A vertical ball screw lifts a robot's arm. Its lower bearing unit must stand above the pulley that drives it. Datum: screw axis and top of the foot plate (mm).

- Bearing unit: seats at z = 52; pilot 40 in diameter, reaching 17 down; four M5 screws on a 50 circle, at 45 degrees.
- Below it: a 25 mm locknut at z = 27 to 35, and a pulley 43 mm across its flanges at z = 6 to 26. The belt leaves toward +x, and the pulley's set screw is reached from -x.
- Foot plate: M6 threads at x = ±21, y = ±37.5. Two 6 mm dowels stand 8 high at x = 0, y = ±37.5.
- The motor's bracket may slide up to x = 38.
- Thrust: 1,500 N up or down.
- The screw must stay square to the plate and return to its place after service.
- 300 a year.

I build a bridge: two legs beside the pulley and a roof that holds the bearing unit. It is milled to 68 × 90 × 52 mm from a slightly larger 6061 block, the bearing's side first and then the tunnel.

The tunnel is 56 mm wide, so the 43 mm pulley has 6.5 mm each side, and it is open at both ends: toward +x for the belt, toward -x for the key that turns the set screw. The roof is 17 mm thick, the length of the pilot, and deep enough for M5 threads. Across the bore 68 - 40 = 28 mm of it remains. Taken as a simple beam, it sees 1,500 × 56 / 4 / (28 × 17² / 6) = 16 MPa.

Four long M6 screws pass down through the 17 mm legs. One dowel fits a round hole and the other a slot that points at the first, so the pair fixes the position without demanding an exact distance. The block ends at x = 34, 4 mm short of the motor's bracket.

CAD program (build123d, mm):

```python
"""Screw pedestal. A bridge over the screw's pulley; the belt runs through its tunnel.

Heights count from the foot plate's underside, 20 below its top; the screw's axis stands at x = 0, y = -195.
"""

import math
from build123d import *

PITCH = {3: 0.5, 4: 0.7, 5: 0.8, 6: 1.0, 8: 1.25, 16: 1.0}  # the M16 is fine
CLEAR = {3: 3.4, 4: 4.5, 5: 5.5, 6: 6.6, 8: 9, 10: 11}
LEAD_IN = 0.4
SLIP = 0.03  # the slot is this much wider than its dowel
RELIEF = 0.4  # a dowel's hole is this much deeper than the dowel stands, so that its end doesn't bear
PEDESTAL_DOWEL = 6
DOWEL_SET = 8
DOWEL_FLOAT = 0.5  # the second dowel of a pair stands in a slot that points at the first, with this much room each way
FOOT_T = 20
SCREW_Y = -195
BRIDGE_HALF, TUNNEL_HALF, BRIDGE_SCREWS = 45, 28, (21, 37.5)
PEDESTAL_HALF, PEDESTAL_TOP = 34, 72
SUPPORT_PILOT = 40
SUPPORT_PILOT_H = 17
SUPPORT_PCD = 50
HIGH = (Align.CENTER, Align.CENTER, Align.MAX)
CUT = Mode.SUBTRACT
UP = (0, 0, 1)
DOWN = (0, 0, -1)
CENTRE = [(0, 0)]


def facing(way, points):
    """Places on a face that looks that way."""
    return [Location(Plane(origin=p, z_dir=way)) for p in points]


def top(points, z):
    return facing(UP, [(x, y, z) for x, y in points])


def under(points, z):
    return facing(DOWN, [(x, y, z) for x, y in points])


def circle_of(diameter, count, first=0, at=(0, 0)):
    angles = [math.radians(first + 360 * k / count) for k in range(count)]
    return [(at[0] + diameter / 2 * math.cos(a), at[1] + diameter / 2 * math.sin(a)) for a in angles]


def corners_of(length, width, at=(0, 0)):
    return [(at[0] + i * length / 2, at[1] + j * width / 2) for i in (-1, 1) for j in (-1, 1)]


def hole(places, d, depth):
    with Locations(*places):
        Cylinder(d / 2, depth, align=HIGH, mode=CUT)


def tapped(places, m, depth):
    """A blind thread, with its tap drill three pitches deeper."""
    hole(places, m, depth)
    hole(places, m - PITCH[m], depth + 3 * PITCH[m])


def seat(places, d, depth):
    """A reamed or bored hole with its lead-in."""
    with Locations(*places):
        Cylinder(d / 2, depth, align=HIGH, mode=CUT)
        Cone(d / 2, d / 2 + LEAD_IN, LEAD_IN, align=HIGH, mode=CUT)


def blind_seat(places, d, depth):
    seat(places, d, depth)
    hole(places, round(d - 0.2, 1), depth + 1)


def dowel_slot(pair, d, depth):
    """A milled slot with its lead-in, for the second dowel of a pair. Its flanks clock the piece, and the dowels' distance may stray."""
    first, second = pair
    mouth = Plane(origin=second.position, x_dir=second.position - first.position, z_dir=Plane(second).z_dir)
    section = slots(CENTRE, d + SLIP + 2 * DOWEL_FLOAT, d + SLIP)
    prism(section, -depth, 0, CUT, mouth)
    extrude(mouth.offset(-LEAD_IN) * section, amount=LEAD_IN, taper=-45, mode=CUT)


def prism(sketch, z0, z1, mode=Mode.ADD, plane=Plane.XY):
    extrude(plane.offset(z0) * sketch, amount=z1 - z0, dir=plane.z_dir, mode=mode)


def block(x0, x1, y0, y1, z0, z1, mode=Mode.ADD):
    with Locations(((x0 + x1) / 2, (y0 + y1) / 2, (z0 + z1) / 2)):
        Box(abs(x1 - x0), abs(y1 - y0), abs(z1 - z0), mode=mode)


def figure(*corners):
    """A polygon. Each corner is (x, y), with its radius as a third size."""
    with BuildSketch() as sketch:
        with BuildLine():
            Polyline([c[:2] for c in corners], close=True)
        make_face()
        for x, y, radius in (c for c in corners if len(c) > 2 and c[2]):
            fillet(sketch.vertices().sort_by_distance((x, y, 0))[0], radius)
    return sketch.sketch


def panel(x0, x1, y0, y1, radius=0):
    return figure((x0, y0, radius), (x1, y0, radius), (x1, y1, radius), (x0, y1, radius))


def slots(points, length, width, rotation=0):
    with BuildSketch() as sketch:
        with Locations(*points):
            SlotOverall(length, width, rotation=rotation)
    return sketch.sketch


SCREW_AT = (0, SCREW_Y)
PEDESTAL_SCREWS = corners_of(2 * BRIDGE_SCREWS[0], 2 * BRIDGE_SCREWS[1], SCREW_AT)
PEDESTAL_DOWELS = [(0, SCREW_Y + s * BRIDGE_SCREWS[1]) for s in (1, -1)]

with BuildPart() as part:
    prism(panel(-PEDESTAL_HALF, PEDESTAL_HALF, SCREW_Y - BRIDGE_HALF, SCREW_Y + BRIDGE_HALF, 3), FOOT_T, PEDESTAL_TOP)
    block(-PEDESTAL_HALF, PEDESTAL_HALF, SCREW_Y - TUNNEL_HALF, SCREW_Y + TUNNEL_HALF, FOOT_T, PEDESTAL_TOP - SUPPORT_PILOT_H, CUT)
    seat(top([SCREW_AT], PEDESTAL_TOP), SUPPORT_PILOT, SUPPORT_PILOT_H)
    tapped(top(circle_of(SUPPORT_PCD, 4, 45, SCREW_AT), PEDESTAL_TOP), 5, 11.5)
    hole(top(PEDESTAL_SCREWS, PEDESTAL_TOP), CLEAR[6], PEDESTAL_TOP - FOOT_T)
    blind_seat(under(PEDESTAL_DOWELS[:1], FOOT_T), PEDESTAL_DOWEL, DOWEL_SET + RELIEF)
    dowel_slot(under(PEDESTAL_DOWELS, FOOT_T), PEDESTAL_DOWEL, DOWEL_SET + RELIEF)

result = part.part
```
